Road wheels on a tracked robot are sprung in pairs: two arms face each other and press one spring between them, and 160 arms are needed a year. Seen from the side, with the pivot at (0, 0), the arm joins a 52 mm pivot boss to a 76 mm wheel housing at (98, 26), which carries a wheel at each end, 118 mm from the arm's middle plane, and takes the end of the spring, 56 mm outside and 32 mm inside, which lies along x with its end at x 40, z 56. At rest the spring pushes with 5.6 kN and holds the arm against a 20 mm square bar centred at (-40, -22); lifted by its full 10° the arm sees 11.2 kN from the spring and 7.5 kN from the wheels, in mud and grit between side plates 88 mm apart.

Spring, stop and evenly loaded wheels act in one plane, so the arm is a single profile, laser cut from 25 mm S355 and welded to boss and housing.

Both are held in open saddles. A closed eye won't fit round the boss: between it and the spring above there are only 2 mm. The heel below the pivot meets the bar squarely. It takes 5.6 × 56 / 22 = 14 kN there with the wheel hanging free, over a face about 25 × 20 mm, or 29 MPa.

The spring bears on a 60 mm high edge that backs onto the wheel's housing. But the edge is only 25 mm wide: on it alone, the spring's end coil would rest at top and bottom and hang over by 15.5 mm on either side, where it could crack. So the edge stands back at x 48, and a steel disc 56 × 8 mm between them gives the coil a full seat. At full lift each overhang of the disc takes 3.4 kN, 6 mm out from the edge: 3,400 × 6 / (31 × 8² / 6) = 62 MPa in bending. The disc is asked of the spring's designer, with a slot 26 × 19 mm for the tongue. The tongue, 22 mm long and 18 mm high, reaches 14 mm into the spring and keeps both in place; with the 25 mm thickness its diagonal is 30.8 mm, which just enters the 32 mm coil. Behind the spring's edge the arm is nearly 120 mm deep, but between that edge and the boss only 58 mm. At full lift, spring and wheels bend this neck with 300 N m, or 21 MPa, and pull it with 12 kN, or 8 MPa, which is little.

Sideways the neck has less in hand. A stone under one edge of the track can put the whole 7.5 kN on one wheel: 7.5 × 118 = 885 N m of twist, or 885,000 / (0.254 × 58 × 25²) = 96 MPa in shear. A skidding turn can add 0.7 × 7.5 = 5.3 kN sideways at the wheel's foot, 72 mm along and 55 mm down from the neck's end at the boss: 63 MPa in bending and 32 MPa more in shear. With the pull that makes √(71² + 3 × 128²) = 233 MPa, against the 345 MPa at which 25 mm S355 yields. Plate of 20 mm yields at the same 345 MPa, but there the same sum gives about 350 MPa, which is too much for a load that comes again and again.

CAD program (CadQuery, mm):

```python
"""Bogie arm. About its pin, with the wheel toward +x; it is saddled on its boss and on the wheels' housing."""

import cadquery as cq

SIDES = -1, 1
TRACK_T = 45
ROAD_R = 85
ROAD_X, ROAD_PITCH = -442, 276
ROAD_WHEELS = [(ROAD_X + k * ROAD_PITCH, TRACK_T + ROAD_R) for k in range(4)]
BOGIE_PIN = (40, 104)
BOGIE_T = 25
BOGIE_BOSS = 52
BOGIE_SPRING, BOGIE_SPRING_Z, BOGIE_TONGUE = (56, 12, 160), 160, (22, 18)  # outside, wire and fitted length; a tongue of each arm holds it in place
BOGIE_DISC = 8  # thickness of the slotted disc between each end of the spring and its arm
BOGIE_STOP, BOGIE_STOP_Z, BOGIE_EAR = 20, 82, (70, 68)  # on level ground the arms' heels rest against a square bar; half width and foot of the side plates' ears, with which the arm's sole is level
BOGIE_XS = [ROAD_X + (2 * k + 0.5) * ROAD_PITCH for k in range(2)]
HOUSING_D = 76


def plate(thickness, *corners):
    """A plate in (x, z), centred on y = 0; a third number rounds that corner."""
    body = cq.Workplane("XZ").polyline([c[:2] for c in corners]).close().extrude(thickness / 2, both=True)
    for c in corners:
        if len(c) > 2:
            body = body.edges("|Y").edges(cq.selectors.NearestToPointSelector((c[0], 0, c[1]))).fillet(c[2])
    return body


BOGIE_PINS = [(x + s * BOGIE_PIN[0], BOGIE_PIN[1]) for x in BOGIE_XS for s in SIDES]
BOGIE_AXLE = cq.Vector(ROAD_WHEELS[1]) - cq.Vector(BOGIE_PINS[1])  # from an arm's pin

(pin_x, pin_z), (reach, height), (x, z, _) = BOGIE_PIN, BOGIE_TONGUE, BOGIE_AXLE.toTuple()
heel, sole, ledge = BOGIE_STOP / 2 - pin_x, BOGIE_EAR[1] - pin_z, BOGIE_STOP_Z + BOGIE_STOP / 2 - pin_z
seat, axis, half = BOGIE_SPRING[2] / 2 + BOGIE_DISC - pin_x, BOGIE_SPRING_Z - pin_z, BOGIE_SPRING[0] / 2 + 2
tongue = [(seat, axis + height / 2), (seat - reach, axis + height / 2, 4), (seat - reach, axis - height / 2, 4), (seat, axis - height / 2)]

arm = plate(
    BOGIE_T,
    (0, 0), (heel, ledge), (heel, sole, 4), (20, sole, 30), (x, z - 50, 4), (x, z), (x - 20, z + 46, 4),
    (seat + 8, axis + half, 8), (seat, axis + half), *tongue, (seat, axis - half), (axis - half, axis - half),
)
housing = cq.Workplane("XZ").center(x, z).circle((HOUSING_D + 0.4) / 2).extrude(BOGIE_T, both=True)
boss = cq.Workplane("XZ").circle((BOGIE_BOSS + 0.4) / 2).extrude(BOGIE_T, both=True)
arm = arm.cut(housing).cut(boss)

result = arm
```
